- A rack controller's case has two side walls, left and right. Each joins the front panel to the rear panel and guides both covers.
- Datum: x outward from the case's centre plane, h from its mid-height.
- Panels: their facing surfaces are 280 mm apart. M4 screws enter at x = 219.5 mm, h = ±49 mm, 8 mm deep in front and 8.5 mm at the rear.
- Covers: 1.5 mm sheet, inner faces at h = ±53.5 mm, edges at x = 221.1 mm. The top cover slides out rearwards.
- Chassis, on the right only: the free edge of its 1.5 mm floor ends at x = 219.5 mm, underside at h = −45 mm, and needs holding up and down.
- Loads: a 200 N forward pull through the front panel, or at most 12.8 N·m, if one side carries it all, when the unit hangs from that panel.
- Room: x from 215 to 225 mm, h within ±66 mm.
- Room air, 5 to 40 °C.
- 800 a year.

Everything this wall has to hold runs straight from front to rear, so one extruded section in aluminium 6063-T6 does it all, sawn to 280 mm. The section is symmetrical about mid-height, so one die serves left and right.

- **Cover grooves:** 2.1 mm high for 1.5 mm sheet, so the top cover slides. The lip overlaps the cover's edge by 2.6 mm.
- **Screw ports:** 3.3 mm bores, the tapping size for M4, so they need no drilling. Each is open inward through a 1.65 mm slot, which spares the die a closed core. Threads run 13 mm deep at both ends, beyond the longest screw's 8.5 mm.
- **Chassis groove:** also 2.1 mm high, between the port's block and a 1.6 mm rib. It takes 3.5 mm of the floor's edge.

The pull puts 200 / 2 = 100 N on each front screw; hanging puts at most 12.8 / 0.098 = 131 N on the upper one. The web is 4 mm thick, and 2 mm under its five outside flutes.

The model, in build123d:

```python
"""Side.

x = 0 is at the screw ports, 219.5 mm out from the case's centre plane.
y is the brief's h; z runs along the wall, from the middle of its length.
"""

from build123d import *

FOOT_H = 12
SHEET = 1.5
INNER_H, BODY_W, SIDE_L = 53.5, 448, 280
MID = FOOT_H + SHEET + INNER_H
CORE = {3: 2.5, 4: 3.3}


def grid(dx, dy, at=(0, 0)):
    return [(at[0] + i * dx / 2, at[1] + j * dy / 2) for i in (-1, 1) for j in (-1, 1)]


PORT_X, PORT_H, PORT_TAP = 219.5, 49, 13
SIDE_IN, SIDE_WEB, LIP_X, GROOVE_X = 216, 220, 218.5, 221.5
GROOVE, LIP = 2.1, 1.2
FLUTES, FLUTE_PITCH, FLUTE_W, FLUTE_DEEP = 5, 18, 9, 2
FLOOR_Z = 22
CUT = Mode.SUBTRACT


def side_section():
    out, lip, slot = BODY_W / 2, INNER_H + GROOVE, MID - FLOOR_Z
    with BuildSketch() as s:
        Polygon((SIDE_WEB, 0), (out, 0), (out, lip + LIP), (LIP_X, lip + LIP), (LIP_X, lip), (GROOVE_X, lip),
                (GROOVE_X, INNER_H), (SIDE_IN, INNER_H), (SIDE_IN, slot), (SIDE_WEB, slot), align=None)
        with Locations((SIDE_IN, slot - GROOVE)):  # rib over the chassis
            Rectangle(SIDE_WEB - SIDE_IN, 1.6, align=(Align.MIN, Align.MAX))
        with Locations((PORT_X, PORT_H)):  # open screw port
            Circle(CORE[4] / 2, mode=CUT)
            Rectangle(PORT_X - SIDE_IN, CORE[4] / 2, align=(Align.MAX, Align.CENTER), mode=CUT)
        mirror(about=Plane.XZ)
        with Locations((out, 0)), GridLocations(0, FLUTE_PITCH, 1, FLUTES):
            RectangleRounded(2 * FLUTE_DEEP, FLUTE_W, 0.5, mode=CUT)
        fillet(s.vertices().group_by(Axis.X)[-1], 0.5)
    return Pos(-PORT_X, 0) * s.sketch


with BuildPart() as p:
    extrude(side_section(), SIDE_L / 2, both=True)
    with Locations(*[(0, h, z) for h, z in grid(2 * PORT_H, SIDE_L)]):
        Cylinder(2, 2 * PORT_TAP, mode=CUT)

result = p.part
```
